The cutting deck of a robotic mower hangs on a vertical column. This part caps the column, guides it and lets the lift carry it.

Origin: column axis, at its top end; x forward, z up.

- **Column:** 75 mm outside, 2 mm wall, sealed by a 71 × 1.5 mm O-ring on its end. Screw ports for 3.9 mm screws lie on a 32 mm radius at 90°, 210° and 330°.
- **Guides:** 10 mm rods at y = ±57 with ball bushes 19 × 55 mm, from z = −31 to 24. The bushes' ends are the travel stops.
- **Lift:** pads at x = 66, y = ±20 push up at z = 0. Between them a 25 mm nut must pass.
- **Cables:** 7 and 5 mm, through a 26 mm bung on the axis.
- **Sensor magnet:** 6 × 3 mm, at x = 48, y = −38, underside at z = −12.

Worst load: a hand pressing 150 N down on the deck at x = −38, y = −176. Inside a sealed body. 20,000 a year.

The hand tilts the deck with 150 × 0.176 = 26 N m, and the two bushes must resist most of it. So this is a stiff bridge between two long sleeves, die cast in A380 aluminium.

Two ribs run to each sleeve over a 3 mm plate. They rise from 10.5 mm at the cable hole to 21 mm at the sleeves. If one bush took the whole moment, the two 2 mm ribs, 18 mm high at the column's wall, would see 26,400/216 = 122 MPa without the plate's help. The lift's pads lie 104 mm in front of the hand, so it also tips the deck backward with 150 × 0.104 = 16 N m, which twists the ribs and is not in this sum. A380 yields at about 160, so a load test with the hand's force at its true place must confirm it.

Both bush seats are bored to 19.05 mm in one set-up, so they are parallel; the bushes are glued in. The rest stays as cast.

The front is a fork with a 28 mm gap, which clears the nut and rests on the pads beside it. A groove underneath takes the O-ring, a collar round the axis grips the cable bung, and a short stem holds the magnet.

The three screw holes, on a 32 mm radius, lie inside the O-ring's 36 mm, so it doesn't seal them: under dry heads, water in the column could creep past the screws into the body. Each screw is therefore set with a ring of neutral-curing sealant under its head, which doesn't attack the aluminium. Whoever undoes a screw must clean its seat and seal it afresh.

CAD program (CadQuery, mm):

```python
"""Column head. Seals the column, and guides it on two long ball bushes; its forked arm rests on the lift's pads, and a stem holds the sensor magnet. z = 0 is the underside of its plate, on the column's end."""

import math
import cadquery as cq

WALL = 3
CLEAR = 4.4
COLUMN_PORT_R = 32
HEAD_SEAL = (71, 1.5)
HEAD_H = 24
HEAD_RIB_Z = 10.5  # height of the ribs at the cable hole; they rise toward the rods, and meet the sleeves at about 21
HEAD_HOLE = 26
ROD_Y = 57
BALL_BUSH, BALL_BUSH_SEAT = (19, 55), 19.05  # LM10LUU
SCREW_X = 66
PAD_Y = 20
HOME_SENSOR = (48, -38)


def both(half):
    """A plan outline from its left half, which runs from the front to the rear."""
    return [*half, *((x, -y, r) for x, y, r in reversed(half))]


def oblong(x0, x1, y0, y1, r):
    return [(x1, y0, r), (x1, y1, r), (x0, y1, r), (x0, y0, r)]


def outline(corners):
    """The closed wire through the counter-clockwise corners (x, y, radius) of a convex plan."""
    points, arcs = [cq.Vector(x, y, 0) for x, y, _ in corners], []
    for before, here, after, (_, _, r) in zip(points[-1:] + points, points, points[1:] + points[:1], corners):
        a, b = (here - before).normalized(), (after - here).normalized()
        turn = a.getAngle(b)
        run = r * math.tan(turn / 2)
        middle = here + (b - a).normalized() * (r * (1 / math.cos(turn / 2) - 1))
        arcs.append((here - a * run, middle, here + b * run))
    path = cq.Workplane("XY").moveTo(arcs[-1][2].x, arcs[-1][2].y)
    for start, middle, end in arcs:
        path = path.lineTo(start.x, start.y).threePointArc((middle.x, middle.y), (end.x, end.y))
    return path.close()


def taper(draft):
    """The angle of a draft given as a slope."""
    return math.degrees(math.atan(draft))


def turned(*profile):
    """A body of revolution about z through points (radius, z)."""
    return cq.Workplane("XZ").polyline(profile).close().revolve(360, (0, 0), (0, 1))


def post(root, tip, d, draft, place=(0, 0)):
    """A boss of diameter d at its tip, with draft toward the root."""
    body = turned((0, root), (d / 2 + abs(tip - root) * draft, root), (d / 2, tip), (0, tip))
    return body.translate((*place, 0))


def rib(a, b, root, tip, t, draft):
    """A drafted rib between two plan points, t thick at its tip."""
    grow = (tip - root) * draft
    dx, dy = b[0] - a[0], b[1] - a[1]
    plane = cq.Plane(((a[0] + b[0]) / 2, (a[1] + b[1]) / 2, root), (dx, dy, 0), (0, 0, 1))
    return (
        cq.Workplane(plane)
        .rect(math.hypot(dx, dy) + 2 * grow, t + 2 * grow)
        .extrude(tip - root, taper=taper(draft))
    )


shape, low = both([(SCREW_X + 12, 27, 5), (53, 47, 6), (0, ROD_Y + 5, 4), (-46, 24, 20)]), HEAD_H - BALL_BUSH[1]
seat, ring = BALL_BUSH_SEAT / 2, sum(HEAD_SEAL) / 2

plate = outline(shape).extrude(WALL, taper=taper(0.1 / WALL))
gap = outline(oblong(SCREW_X - 14, SCREW_X + 30, -14, 14, 8)).extrude(WALL, taper=-taper(0.2 / WALL))

# they carry the moments of the bushes
braces = (
    rib((6, ROD_Y - 9), (9, 11), 1, HEAD_H, 2, 0.03)
    .intersect(turned((0, 0), (ROD_Y, 0), (ROD_Y, HEAD_H), (HEAD_HOLE / 2, HEAD_RIB_Z), (0, HEAD_RIB_Z)))
    .mirror("XZ", union=True)
    .mirror("YZ", union=True)
)
arms = rib((14, 5), (SCREW_X + 6, PAD_Y + 1), 1, 9, 2, 0.05).mirror("XZ", union=True)

sleeve = turned((0, low), (seat + 2.5, low), (seat + 3, 0), (seat + 2.5, HEAD_H), (0, HEAD_H))
bore = turned(
    (0, low),
    (seat + 0.5, low),
    (seat, low + 0.5),
    (seat, HEAD_H - 0.5),
    (seat + 0.5, HEAD_H),
    (0, HEAD_H),
)

ports = (
    cq.Workplane("XY", origin=(0, 0, -1))
    .polarArray(COLUMN_PORT_R, 90, 360, 3)
    .circle(CLEAR / 2)
    .extrude(5)
)
groove = turned((ring - 1.1, -1), (ring + 1.1, -1), (ring + 0.95, 1.15), (ring - 0.95, 1.15))

head = (
    plate.cut(gap)
    .union(sleeve.translate((0, ROD_Y, 0)))
    .union(sleeve.translate((0, -ROD_Y, 0)))
    .union(post(1, 12, HEAD_HOLE + 5.5, 0.03))
    .union(post(1, -12, 9.6, 0.03, HOME_SENSOR))
    .union(braces)
    .union(arms)
    .cut(bore.translate((0, ROD_Y, 0)))
    .cut(bore.translate((0, -ROD_Y, 0)))
    .cut(post(13, -1, HEAD_HOLE - 0.2, 0.04))
    .cut(post(-13, -9, 6.05, 0.05, HOME_SENSOR))
    .cut(post(-10, 0, 3.4, 0.05, HOME_SENSOR))
    .cut(ports)  # inside the O-ring, so these screws are set with sealant under their heads
    .cut(groove)  # groove of the O-ring
)

result = head
```
